In a saw that slices sapphire, a web of diamond wire runs round two driven rollers. We need the surface that the wire runs on.
- It covers a steel sleeve 190 mm in diameter and 320 mm long and turns with it, without slip. The sleeve is clamped by its end faces, which must stay bare.
- The wire is 0.25 mm thick and makes 200 turns at a pitch of 1.5 mm, centred on the sleeve's length. Each turn steps over by one pitch on the underside, so there are 201 tracks.
- Upper and lower strands run 199 to 200 mm apart, measured between wire centres.
- Each strand pulls with up to 50 N. The wire runs to and fro at up to 1500 m/min.
- It works in water with 5% concentrate and sapphire swarf.
- Once worn, it leaves the machine together with its sleeve.
- Two per machine, 120 a year.

The wire needs 201 exact tracks on a surface that grips it and spares its diamonds. I use polyurethane of 90 Shore A, cast oversize round the sleeve and bonded to it. It is then turned and grooved on the sleeve, so the grooves run true to the sleeve's own axis.

The coating is 5 mm thick, which brings the outside to 200 mm. Each groove is a 90° V, 0.4 mm deep. The wire rests on both flanks with its top about 0.1 mm below the surface, so it can't easily climb into the next track. Lands 0.7 mm wide remain between the grooves. The wire's centre then runs on a diameter of 199.6 mm, within the asked range.

At 50 N, the wire presses with 50 N / 100 mm = 0.5 N on each millimetre of groove.

The outer grooves lie 10 mm inside the ends. The coating stops flush with the sleeve and covers none of its clamped faces.

CAD program (CadQuery, mm):

```python
"""Roller coating."""

import cadquery as cq

ROLLER_D = 200
ROLLER_L = 320
GROOVE_PITCH = 1.5
GROOVE_DEEP = 0.4
TURNS = 200
SLEEVE_D = 190


def row(count, pitch):
    return [(k - (count - 1) / 2) * pitch for k in range(count)]


grooves = [
    corner
    for z in row(TURNS + 1, GROOVE_PITCH)
    for corner in (
        (ROLLER_D / 2, z - GROOVE_DEEP),
        (ROLLER_D / 2 - GROOVE_DEEP, z),
        (ROLLER_D / 2, z + GROOVE_DEEP),
    )
]

result = (
    cq.Workplane("XZ")
    .polyline(
        [
            (SLEEVE_D / 2, -ROLLER_L / 2),
            (ROLLER_D / 2, -ROLLER_L / 2),
            *grooves,
            (ROLLER_D / 2, ROLLER_L / 2),
            (SLEEVE_D / 2, ROLLER_L / 2),
        ]
    )
    .close()
    .revolve(360, (0, 0, 0), (0, 1, 0))
)
```
